Under a robot vacuum, a frame has to hold the floor roller in its housing and still let it reach the floor. Heights are from the floor, and x runs along the roller from the robot's middle.

- The roller is 42 mm in diameter and 160 mm long, with its axis at 21 mm.
- The housing runs from x = -100 to 84 mm. It is 49.4 mm wide, and its lower rim is at 6 mm.
- Each long side of the housing has two nibs at x = ±58 mm. They are 12 mm wide, stand out 1 mm and have their upper faces at 32 mm.
- The drive holds one end of the roller. On the other end sits a loose bearing cap, 44.8 mm wide, with a flat underside at 6 mm. It lies between x = -81.7 and -89.4 mm and must not drop or slide outward.
- The user takes the frame off without tools, with a pull of 10 to 20 N. It must not drop off over thresholds.
- Keep at least 3 mm above the floor.

The roller hangs in its drive at one end. At the other its bearing cap rests on the frame, just beyond the end of the window. The window is 30 mm wide. At the frame's upper face, 6 mm above the floor, the roller is 29.4 mm wide and still turns freely. Round the window lies a 2.2 mm plate with its underside at 3.8 mm.

Four latches rise to the nibs, moulded with the plate in ABS. From plate to hook they are 26 mm long and about 1.5 mm thick. Springing 0.7 mm over a nib strains them by 1.5 × 1.5 × 0.7/26² = 0.23 per cent, which ABS takes any number of times. The hooks have sloping undersides, so a straight pull of about 15 N frees all four and no buttons are needed.

Beside each latch the plate has a small opening, through which the mould's core reaches up to form the hook, so no slides are needed. Two ribs at the end stand just outside the bearing cap and keep it home.

CAD program (OpenSCAD, mm):

```openscad
// Roller guard.

$fn = 96;

LEAST_DRAFT = 0.6;
SIDES = [1, -1];
ROLLER_Y = -12;
ROLLER_D = 42;
ROLLER_L = 160;
ROLLER_Z = ROLLER_D / 2;
CARRIER_X0 = -100;
CARRIER_X1 = 84;
CARRIER_W = 49.4;
CARRIER_RIM = 6;
FLOAT_Z = 32;
LATCH_X = 58;
LATCH_W = 12;
LATCH_RAMP = 0.6;
CAP_X0 = -89.4;

z0 = CARRIER_RIM - 2.2;
reach = CARRIER_W / 2 + 1.15;
nib = FLOAT_Z + 0.05;
eps = 0.01;

// A centred rectangle with rounded corners.
module tile(w, h, r) {
    offset(r = r) square([w - 2 * r, h - 2 * r], center = true);
}

// A centred block, w by h at the rim, that narrows by the draft up to end. Its foot sinks into the plate by eps.
module drafted(w, h, end) {
    foot = eps * tan(LEAST_DRAFT);
    top = (end - CARRIER_RIM) * tan(LEAST_DRAFT);
    translate([0, 0, CARRIER_RIM - eps])
        linear_extrude(height = end - CARRIER_RIM + eps,
                       scale = [(w - 2 * top) / (w + 2 * foot), (h - 2 * top) / (h + 2 * foot)])
            square([w + 2 * foot, h + 2 * foot], center = true);
}

module plate() {
    x1 = CARRIER_X1 - 0.5;
    difference() {
        translate([(CARRIER_X0 + x1) / 2, ROLLER_Y, z0])
            linear_extrude(height = CARRIER_RIM - z0)
                tile(x1 - CARRIER_X0, 2 * (reach + 2), 3);
        translate([0, ROLLER_Y, z0 - eps])
            linear_extrude(height = CARRIER_RIM - z0 + 2 * eps)
                tile(ROLLER_L + 3, 30, 2);
        // windows under the latches
        for (t = SIDES, s = SIDES)
            translate([s * LATCH_X - LATCH_W / 2,
                       ROLLER_Y + min(t * (reach - 3.5), t * (reach + 0.3)),
                       z0 - eps])
                cube([LATCH_W, 3.8, CARRIER_RIM - z0 + 2 * eps]);
    }
}

module posts() {
    x0 = CARRIER_X0 + 2.3;
    x1 = CAP_X0 - 0.05;
    for (s = SIDES)
        translate([(x0 + x1) / 2, ROLLER_Y + s * 21, 0])
            drafted(x1 - x0, 2, ROLLER_Z + 3);
}

// Drawn in (y, z), with y outwards from the roller's axis.
module latch() {
    intersection() {
        rotate([90, 0, 90])
            linear_extrude(height = LATCH_W + 2, center = true)
                polygon([
                    [reach + 0.3, CARRIER_RIM - eps],
                    [reach + 0.3, CARRIER_RIM],
                    [reach, nib - 0.1],
                    [reach - 0.85, nib + LATCH_RAMP - 0.1],
                    [reach - 0.85, nib + 1],
                    [reach + 0.4, nib + 4],
                    [reach + 1.4, nib + 4],
                    [reach + 2, CARRIER_RIM],
                    [reach + 2, CARRIER_RIM - eps]
                ]);
        drafted(LATCH_W, ROLLER_L, nib + 5);
    }
}

union() {
    plate();
    posts();  // keep the cap home
    // four latches, whose ramps let go at a pull of 15 N
    for (t = SIDES, s = SIDES)
        translate([s * LATCH_X, ROLLER_Y, 0])
            if (t > 0) latch();
            else mirror([0, 1, 0]) latch();
}
```
